The front of a wafer dryer's welded frame leans back 10° between two vertical stretches. This member forms the leaning stretch, one on each side of the cabinet. Distances run along its centre line from the lower joint.

- It joins vertical stainless tubes, 25 square with 3 walls, at 0 and 1,016, all in one plane.
- Front panels fasten to the middle of its front face with M5 screws at 46.6, 456.6, 554.6 and 964.6.
- On the cabinet's left side only, a plate fastens to the outer side face with M5 screws at 539.6 and 779.6.
- Two horizontal rails of the same tube are welded to its rear face, with their centre lines meeting its own at 14 and 522. Each may bring up to 215 N downward.
- The inside cannot be reached after welding.
- Damp cleanroom air; 300 a year.

The neighbours are 25 × 3 stainless tube, so I continue in the same 304 section; the welds then meet wall to wall. Strength doesn't decide it: 430 N along about 256 mm² is under 2 MPa, and the bending that comes from the lean adds about 6.

Each bend is 10°, so both ends are sawn at 5°, parallel to each other, and the cut faces match neighbours sawn at the same angle.

A 3 mm wall holds fewer than four turns of an M5 thread, and no nut can be held inside a closed tube. I drill 7 mm holes for rivet nuts, which are set from outside. The four panel holes go through the front wall only. The two plate holes go through both side walls, so one piece serves left and right, and the saw and drill need one set-up for all 300.

The part in OpenSCAD (millimetres):

```openscad
// Sloped upright.

$fn = 96;

TILT = 10;  // lean of the front
BAY = 508;  // the pitch of the chambers along it
MITRE = tan(TILT / 2);
FRONT_T = 15;
BAY_SCREW_UP = [49, 459];
TUBE = 25;
TUBE_WALL = 3;
RIVET_NUT_D = 7;
FRONT_Y = FRONT_T + TUBE / 2;
CRANK = FRONT_Y * MITRE;  // the uprights' centre line turns so far under the skin's corners
WING_UP = 662;
WING_PITCH = 240;
WING_SCREW_UP = [WING_UP - WING_PITCH / 2, WING_UP + WING_PITCH / 2];
eps = 0.01;

module drill(diameter, depth) {
    translate([0, 0, -eps])
        cylinder(d = diameter, h = depth + 2 * eps);
}

module tube_profile() {
    difference() {
        offset(r = TUBE_WALL)
            square(TUBE - 2 * TUBE_WALL, center = true);
        square(TUBE - 2 * TUBE_WALL, center = true);
    }
}

// Mitres lean about x. Holes for rivet nuts at the given heights: in the -y wall, through both x walls.
module square_tube(length, start = 0, end = 0, front = [], across = []) {
    difference() {
        translate([0, 0, -TUBE])
            linear_extrude(length + 2 * TUBE)
                tube_profile();

        // mitres
        rotate([-start, 0, 0])
            translate([-TUBE, -TUBE, -2 * TUBE])
                cube(2 * TUBE);
        translate([0, 0, length])
            rotate([-end, 0, 0])
                translate([-TUBE, -TUBE, 0])
                    cube(2 * TUBE);

        // rivet nuts
        for (z = front)
            translate([0, -TUBE / 2, z])
                rotate([-90, 0, 0])
                    drill(RIVET_NUT_D, TUBE_WALL);
        for (z = across)
            translate([-TUBE / 2, 0, z])
                rotate([0, 90, 0])
                    drill(RIVET_NUT_D, TUBE);
    }
}

front = [for (bay = [0, BAY], up = BAY_SCREW_UP) bay + up - CRANK];

square_tube(2 * BAY, -TILT / 2, -TILT / 2, front = front, across = [for (up = WING_SCREW_UP) up - CRANK]);
```
